The elbow drive of a robot arm points sideways, and the forearm leaves at a right angle to it. This part connects them, 5,000 times a year. Each mating face lies 68.5 mm from the point where the two axes cross.
- Elbow drive: a spigot of 99.92 mm, 11 mm long, with twelve radial M4 threads 5.1 mm from the face, from 15°.
- Forearm: a spigot of 85.92 mm, 11 mm long, with ten radial M4 threads 5.1 mm from the face, from 18°.
- Each spigot has a 3 mm pin at 0°, 3 mm from the face, on the side away from the other spigot; it stands 3.5 mm out.
- An 11 mm wide rubber band covers each ring of screws, on seats of 111 and 97 mm.
- A cable plug pair is joined inside.
- Hard stop: 300 Nm.

A quarter turn of pipe carries the load directly and leaves the whole inside free for the plugs. Outside it narrows smoothly from 114 to 100 mm.

The inside follows the curve and bulges past the ports near the inner corner, so straight steel cores would not come out. That rules out pressure die casting and leads to a gravity casting in A356. Its wall is 4.5 mm in the middle and grows to 8 mm at the ends, where metal is needed for machining.

Each port is then faced, bored to 100 or 86 mm and turned down outside for its band, which leaves a 5.5 mm wall. Countersunk holes keep the screw heads under the rubber, and a 3.1 mm notch takes each pin. Across the smaller port, with the holes taken out, 300 Nm gives about 11 MPa.

The model, in CadQuery:

```python
"""Elbow bend."""

import math
import cadquery as cq

ELBOW_OFFSET = 131
LEAD_IN = 0.5
STOCK = 0.5  # the straight ends are this much shorter than the bands' seats
CLEAR_D = {4: 4.5}
SUNK = 0.15  # a countersunk head under its face
PIN = dict(back=3, notch=3.1)  # clocks a coupling
LARGE_PORT = dict(neck=57, seat=55.5, bore=50, band=11, screws=5.1, m=4, count=12)
FOREARM_PORT = dict(neck=50, seat=48.5, bore=43, band=11, screws=5.1, m=4, count=10)
LARGE_SEAM = -62.5
BEND_PORT = ELBOW_OFFSET + LARGE_SEAM
BEND_WALLS = (8, 6, 4.8, 4.5, 4.8, 6, 8)


def turned(profile):
    """A profile of (r, z), revolved about z."""
    plane = cq.Plane(origin=(0, 0, 0), xDir=(-1, 0, 0), normal=(0, 1, 0))
    return cq.Workplane(plane).polyline(profile).close().revolve(360, (0, 0), (0, 1))


def countersink_d(m):
    return 2.24 * m + 2 * SUNK


def countersink(m, depth):
    """The cutter of a countersunk hole, down from the origin."""
    r, head = CLEAR_D[m] / 2, countersink_d(m) / 2
    return turned([(0, 0.1), (head + 0.1, 0.1), (r, r - head), (r, -depth), (0, -depth)])


def port_holes(body, port, frame):
    """Countersunk holes round a port, and the notch for the clocking pin."""
    seat, bore = port["seat"], port["bore"]
    screw = countersink(port["m"], seat - bore + 1).val()
    for k in range(port["count"]):
        turn = cq.Location((0, 0, 0), (0, 0, 1), 360 * (k + 0.5) / port["count"])
        place = cq.Location((seat, 0, -port["screws"]), (0, 1, 0), 90)
        body = body.cut(cq.Workplane(obj=screw.moved(frame * turn * place)))
    depth = PIN["back"] + 2
    notch = (
        cq.Workplane("XY")
        .box(seat - bore + 1, PIN["notch"], depth)
        .translate(((seat + bore) / 2, 0, -depth / 2))
    )
    return body.cut(cq.Workplane(obj=notch.val().moved(frame)))


def machine_port(body, port, frame):
    """Faces and bores a cast port, and cuts the band's seat."""
    neck, seat, bore, band = port["neck"], port["seat"], port["bore"], port["band"]
    cutter = turned([
        (0, 2), (neck + 0.4, 2), (neck + 0.4, -band),
        (seat, -band), (seat, -0.2), (seat - 0.2, 0),
        (bore + LEAD_IN, 0), (bore, -LEAD_IN), (bore, -band - 1), (0, -band - 1),
    ])
    return body.cut(cq.Workplane(obj=cutter.val().moved(frame)))


BEND_RADIUS = BEND_PORT - LARGE_PORT["band"] + STOCK
# a port's frame: on its face, +z out of it, +x toward its notch
BEND_PORTS = (
    (LARGE_PORT, cq.Location((0, 0, BEND_PORT), (0, 0, 1), 180)),
    (FOREARM_PORT, cq.Location((BEND_PORT, 0, 0), (0, 1, 0), 90)),
)


def bend_section(share):
    """The plane and the outside radius of the bend, a share of the way from the elbow to the forearm."""
    angle = math.radians(90 * share)
    c, s = math.cos(angle), math.sin(angle)
    plane = cq.Plane(
        origin=(BEND_RADIUS * (1 - c), 0, BEND_RADIUS * (1 - s)), xDir=(c, 0, s), normal=(s, 0, -c)
    )
    neck, end = LARGE_PORT["neck"], FOREARM_PORT["neck"]
    return plane, neck + (end - neck) * share * share * (3 - 2 * share)


def bend_body(walls, past):
    """The quarter turn from the elbow's output to the forearm, less walls, with straight ends that run past the port faces."""
    rounds = []
    for k, wall in enumerate(walls):
        plane, r = bend_section(k / (len(walls) - 1))
        rounds.append(cq.Workplane(plane).circle(r - wall))
    bend = cq.Workplane(obj=cq.Solid.makeLoft([w.val() for w in rounds]))
    straight = BEND_PORT - BEND_RADIUS + past
    return bend.union(rounds[0].extrude(-straight)).union(rounds[-1].extrude(straight))


result = bend_body([0] * len(BEND_WALLS), 1).cut(bend_body(BEND_WALLS, 2))
for port, frame in BEND_PORTS:
    result = machine_port(result, port, frame)
    result = port_holes(result, port, frame)
```
